A robot's thin chest shell is glued to posts on its frame; this is the lower right one, five a year. Datum is the rail's front face on the robot's centre line, at the post's height, x to the robot's left. The rail is 20 mm high, from 9 mm below to 11 mm above, with an M3 thread at x = −126 and a 3.3 mm hole, 2 mm deep, at x = −120.5. At x = −98 the shell's inside is 41.5 mm in front of the rail. It falls back about 1 mm for each millimetre toward the rim and comes forward about 0.5 mm for each millimetre upward. The rim, at about x = −119, stands 3 mm off the rail. The screw must stay reachable with the shell on. Allow for a 10 N pull on the shell.

The glue face has to follow a surface that slopes both ways, on a part made five times a year. Printing it in PA12 gives that face directly, cut 0.05 mm short of the shell for the glue.

The post is a 16 mm cylinder at x = −98, well inside the rim, where the slanted end gives about 300 mm² to glue. A screw there would be buried, so a foot reaches sideways under the rim to the screw at x = −126. It is 2.5 mm thick, which leaves 0.5 mm below the shell's edge.

One screw would let the post turn and spoil the fit of its slanted end. A 3 mm peg beside the screw, 1.8 mm long, limits that but doesn't stop it. The peg has 0.15 mm of play either way and the screw 0.2 mm, only 5.5 mm apart, so the post can still turn by 0.35 / 5.5, or 3.6°. That shifts its end 1.6 mm up or down and opens the glue joint by about 0.7 mm. Before the screw is tightened, the post must therefore be set level, with its lowest edge 1 mm above the rail's lower edge.

A 10 N pull bends the foot at the screw with 10 × 28 = 280 N mm. Beside the hole that is 280 / 11 = 25 MPa, a little over half of what PA12 bears.

The part in build123d (millimetres):

```python
"""Lower right chest post. Its end follows the inside of the shell, which is glued on when the posts stand on the frame. The lower ones have a foot that reaches out past the shell's rim.
The origin lies on the rail's front face at the post's axis, 98 mm to the right of the robot's centre line; x points to the robot's left, y up and z forward from the rail."""

import functools
import math
from bisect import bisect
from build123d import *

def sin(angle):
    return math.sin(math.radians(angle))


def cos(angle):
    return math.cos(math.radians(angle))


FRAME_D = 240
FOOT = 3
ANGLE_WALL = 2
RIVET_EDGE = 11
SHELF_Z, DECK_Z = 146, 338  # corners of the shelf rails and the shoulder rails
RAIL_Y = FRAME_D / 2 - ANGLE_WALL
CHEST_Y = -FRAME_D / 2 - 1
CHEST_POST_D, CHEST_FOOT_W, CHEST_FOOT_T, GLUE = 16, 14, 2.5, 0.05
PEG = 3
PEG_L = 1.8
PEG_OFF = 5.5
CHEST_LOW, CHEST_HIGH = SHELF_Z - RIVET_EDGE, DECK_Z + RIVET_EDGE
CHEST_POSTS = [((-98, CHEST_LOW), (-126, CHEST_LOW)), ((156, CHEST_LOW), (182, CHEST_LOW)), ((-36, 52), (-50, FOOT + RIVET_EDGE)),
               *(((x, CHEST_HIGH), (x, CHEST_HIGH)) for x in (-100, 100))]  # x and z of each post and of its screw
CHEST_SLANT = 0.125
CHEST_SKIRT = 12
CHEST = [(10, -30, 212, 76, 2.3), (40, -50, 204, 76, 2.3), (78, -76, 188, 75, 2.3), (113, -97, 171, 74, 2.3), (155, -117, 157, 77, 2.3), (217, -132, 150, 81, 2.4), (270, -142, 149, 79, 2.5),
         (300, -150, 158, 75, 2.5), (328, -165, 164, 66, 2.6), (365, -171, 166, 52, 2.9), (392, -175, 167, 39, 3.3), (408, -178, 167, 27, 3.7), (417, -180, 167, 14, 4), (421, -181, 167, 2, 4), (423, -181, 167, -7, 4)]
BUST, BUST_W, BUST_UP, BUST_DOWN, BUST_RISE = [(-66, 226), (88, 243)], 74, 118, 68, 46
CHEST_FORM = [(-62, 383, 48, 8, -8, 4.5), (55, 398, 48, 8, 24, 4.5), (-7, 378, 13, 12, 0, -4), (-118, 325, 18, 38, 10, -8), (124, 338, 18, 38, 0, -9), (-150, 362, 22, 34, 0, 5), (146, 398, 20, 32, 0, 5),
              (-72, 410, 16, 14, 0, 7), (56, 422, 16, 14, 0, 7), (40, 140, 16, 60, 18, -2.5), (64, 90, 7, 10, 15, -4)]  # collar bones, their notch, armpits, shoulders, root of the neck, midline, navel
UP, DOWN = (Align.CENTER, Align.CENTER, Align.MIN), (Align.CENTER, Align.CENTER, Align.MAX)
CLEAR = {2: 2.4, 2.5: 2.9, 3: 3.4, 4: 4.5, 5: 5.5}
OVER, LEAD_IN = Rot(180, 0, 0), 0.4


def facing(point, way, across=None):
    """A place whose z points the given way."""
    return Location(Plane(point, x_dir=across, z_dir=way))


def belted(circles):
    """A face round circles (x, y, radius) that are listed anticlockwise; a radius may be 0, or negative for a hollow."""
    runs = []
    for (x0, y0, r0), (x1, y1, r1) in zip(circles, circles[1:] + circles[:1]):
        a = math.degrees(math.atan2(y1 - y0, x1 - x0) - math.acos((r0 - r1) / math.hypot(x1 - x0, y1 - y0)))
        runs.append((a, (x0 + r0 * cos(a), y0 + r0 * sin(a)), (x1 + r1 * cos(a), y1 + r1 * sin(a))))
    edges = []
    for (x, y, r), before, after in zip(circles, runs[-1:] + runs, runs):
        mid = before[0] + ((after[0] - before[0]) % 360 - 360 * (r < 0)) / 2
        edges += [Edge.make_three_point_arc(before[2], (x + r * cos(mid), y + r * sin(mid)), after[1])] if r else []
        edges.append(Edge.make_line(*after[1:]))
    return Face(Wire(edges))


def drill(d, places, depth=60):
    with Locations(*places):
        Cylinder(d / 2, depth, align=DOWN, mode=Mode.SUBTRACT)


def along(rows, at):
    """The row of a table at this value of its first column, on a curve that never overshoots."""
    at = min(max(at, rows[0][0]), rows[-1][0])
    k = min(bisect([r[0] for r in rows], at), len(rows) - 1) - 1
    step = rows[k + 1][0] - rows[k][0]
    t, out = (at - rows[k][0]) / step, []
    for c in range(1, len(rows[0])):
        p, q, r = ((rows[j + 1][c] - rows[j][c]) / (rows[j + 1][0] - rows[j][0]) for j in (max(k - 1, 0), k, min(k + 1, len(rows) - 2)))
        m0, m1 = (2 * a * b / (a + b) if a * b > 0 else 0 for a, b in ((p, q), (q, r)))
        out.append((1 + 2 * t) * (1 - t) ** 2 * rows[k][c] + t * (1 - t) ** 2 * step * m0 + t * t * (3 - 2 * t) * rows[k + 1][c] + t * t * (t - 1) * step * m1)
    return out


def ease(t):
    t = min(max(t, 0), 1)
    return t * t * (3 - 2 * t)


def swell(a, b, hollows):
    """Height of soft swellings (centre a, centre b, width, height, slant, rise) at a place."""
    total = 0
    for a0, b0, wide, high, slant, rise in hollows:
        p, q = (a - a0) * cos(slant) + (b - b0) * sin(slant), (b - b0) * cos(slant) - (a - a0) * sin(slant)
        total += rise * math.exp(-(p / wide) ** 2 - (q / high) ** 2)
    return total


def spaced(table):
    """Stations from a table of (place, step there)."""
    out = [table[0][0]]
    while out[-1] < table[-1][0]:
        out.append(out[-1] + along(table, out[-1])[0])
    return [out[0] + (v - out[0]) * (table[-1][0] - out[0]) / (out[-1] - out[0]) for v in out]


def chest_point(w, t):
    """The inside of the chest shell: w from -1 at its right rim to 1 at its left, t up the slanted rows."""
    right, left, deep, full = along(CHEST, t)
    a = 90 * w
    r = (abs(sin(a)) ** full + abs(cos(a)) ** full) ** (-1 / full)
    across, out = r * sin(a), r * cos(a)
    x = (left + right) / 2 + (left - right) / 2 * (across + 0.035 * (1 - out) * sin(a))
    z = t + CHEST_SLANT * x
    rise = swell(x, z, CHEST_FORM)
    for x0, z0 in BUST:
        q = math.hypot((x - x0) / BUST_W, (z - z0) / (BUST_UP if z > z0 else BUST_DOWN))
        rise += BUST_RISE * max(1 - q * q, 0) ** (1.55 + 0.9 * ease((z - z0) / BUST_UP))
    return Vector(x, CHEST_SKIRT - (deep + CHEST_SKIRT) * out - rise * ease(out / 0.6), z)


def chest_normal(w, t):
    return (chest_point(w + 0.002, t) - chest_point(w - 0.002, t)).cross(chest_point(w, t + 0.2) - chest_point(w, t - 0.2)).normalized()


@functools.cache
def chest_body(wall=0):
    """The forming tool, or with a wall the shell's outside."""
    levels = spaced([(CHEST[0][0], 12), (140, 9), (160, 5), (230, 7), (340, 8), (395, 5), (415, 2), (CHEST[-1][0], 0.7)])
    sections = []
    for t in levels:
        points = []
        for k in range(-28, 29):
            w = 0.995 * k / 28
            p = chest_point(w, t) + chest_normal(w, t) * wall
            points.append(Vector(p.X, p.Y, t + CHEST_SLANT * p.X + (wall if t > 400 else -wall)) if t in (levels[0], levels[-1]) else p)
        feet = [Vector(p.X, CHEST_SKIRT + 6 - wall, p.Z) for p in (points[-1], points[0])]
        sections.append(Wire([Edge.make_spline(points, parameters=list(range(57))), *(Edge.make_line(a, b) for a, b in zip([points[-1], *feet], [*feet, points[0]]))]))
    return Solid.make_loft(sections)


def chest_peg(post, screw):
    """The peg that clocks a chest post lies beside its screw."""
    way = Vector(1, 0) if post == screw else (Vector(*post) - Vector(*screw)).normalized()
    return screw[0] + PEG_OFF * way.X, screw[1] + PEG_OFF * way.Y


CHEST_AT = Pos(0, CHEST_Y, 0)
CHEST_FEET, CHEST_SCREWS = ([facing((x, -RAIL_Y, z), (0, -1, 0), (1, 0, 0)) for x, z in points] for points in zip(*CHEST_POSTS))
k = 0

shell, (middle, screw) = (CHEST_FEET[k].inverse() * CHEST_AT) * chest_body(), CHEST_POSTS[k]
hole, peg = (Vector(*p) - Vector(*middle) for p in (screw, chest_peg(middle, screw)))
with BuildPart() as post:
    Cylinder(CHEST_POST_D / 2, 120, align=UP)
    add(Pos(0, 0, -GLUE) * shell, mode=Mode.INTERSECT)
    if middle == screw:
        drill(5, [OVER], 9)  # for an M4 heat-set insert
    else:
        extrude(belted([(0, 0, CHEST_FOOT_W / 2), (hole.X, hole.Y, CHEST_FOOT_W / 2)]), CHEST_FOOT_T)
        drill(CLEAR[3], [(hole.X, hole.Y, CHEST_FOOT_T)])
    with Locations(peg):
        Cylinder(PEG / 2, PEG_L, align=DOWN)
    chamfer(post.faces().sort_by(Axis.Z)[0].edges(), LEAD_IN)

result = post.part
```
